A knee damper's oil reservoir is kept under pressure by two nested springs. This piece closes the spring end and ties in the damper's two pivot pins. Heights are from the pivot axis, up along the cylinder.
- It enters a 23 mm bore from below. The cylinder ends at -8.
- The larger spring is 17.5 mm outside and must stand at +4. Together they push with about 210 N as fitted and 525 N at full travel.
- The reservoir piston's skirt, 18 mm inside and 21.8 mm outside, must be stopped at +6.
- Two 8 mm pins come in from opposite sides through the cylinder wall. Each has an M6 stud 8 mm long, and its shoulder seats 10 mm from the centre.
- With both pins out for service, the springs must not throw the piece out. The cylinder's front wall is 3 mm thick and may be drilled.
- Air must pass in and out of the spring room.
- 3,000 a year.

The pins' shear goes into the cylinder wall, so this plug only holds their inner ends and takes the springs' 525 N. Aluminium 7075 is enough, and a round plug is quickest turned.

It is 22.95 mm across and runs from -8 to +6. A recess 18 mm wide and 2 mm deep centres the larger spring at +4, and the rim round it stops the piston's skirt at +6. One M6 thread goes right through and serves both pins. It leaves only 1 mm of metal under the spring seat.

Two flats, 20 mm apart, give the pin shoulders a square seat. They also leave a gap to the bore on each side, through which the spring room breathes.

An M3 thread in the front, 3.5 mm under the axis, takes a screw through the cylinder wall. It holds the plug against the springs when the pins are out.

CAD program (build123d, mm):

```python
"""Cylinder base."""

from build123d import *

LEAD_IN = 0.3
BORE = 22
BODY_BOTTOM = -8
SIDE_SCREW_D = 3
SPRING_POCKET = 18
BASE_SEAT = 4
BASE_FLATS = 20
BASE_D, BASE_TOP, BASE_SCREW_Z, BASE_THREAD_DEPTH, BASE_HOLE_DEPTH = 23, 6, -3.5, 6.2, 7.5
CYLINDER_BASE = [(0, BODY_BOTTOM), (BASE_D - 0.05, BODY_BOTTOM), (BASE_D - 0.05, BASE_TOP, LEAD_IN), (SPRING_POCKET, BASE_TOP, LEAD_IN), (SPRING_POCKET, BASE_SEAT), (0, BASE_SEAT)]
PIVOT_THREAD = 6


def half_section(outline):
    """The half section of a turned piece, on the XZ plane."""
    corners = [c for c in outline if isinstance(c, tuple)]
    arcs = {outline[k + 1]: c for k, c in enumerate(outline) if not isinstance(c, tuple)}
    spots, path = [Vector(c[0] / 2, c[1]) for c in corners], []
    for k, (corner, spot) in enumerate(zip(corners, spots)):
        if len(corner) == 3:
            path += [(spot + (spots[n % len(spots)] - spot).normalized() * corner[2], 0) for n in (k - 1, k + 1)]
        else:
            path.append((spot, arcs.get(corner, 0)))
    with BuildSketch(Plane.XZ) as sketch:
        with BuildLine():
            for (start, _), (end, radius) in zip(path[-1:] + path, path):
                RadiusArc(start, end, -radius) if radius else Line(start, end)
        make_face()
    return sketch.sketch


def bore(d, start, way, depth):
    """A hole that is cut from a point along a direction."""
    add(Solid.make_cylinder(d / 2, depth, Plane(start, z_dir=way)), mode=Mode.SUBTRACT)


with BuildPart() as base:
    revolve(half_section(CYLINDER_BASE), Axis.Z)
    Box(2 * BORE, BASE_FLATS, 2 * BORE, mode=Mode.INTERSECT)  # the pins seat on the flats, and the spring's room breathes past them
    with Locations(Plane.XZ):
        Hole(PIVOT_THREAD / 2)
    for d, depth in ((SIDE_SCREW_D, BASE_THREAD_DEPTH), (2.5, BASE_HOLE_DEPTH)):
        bore(d, (-BASE_D / 2, 0, BASE_SCREW_Z), (1, 0, 0), depth)

result = base.part
```
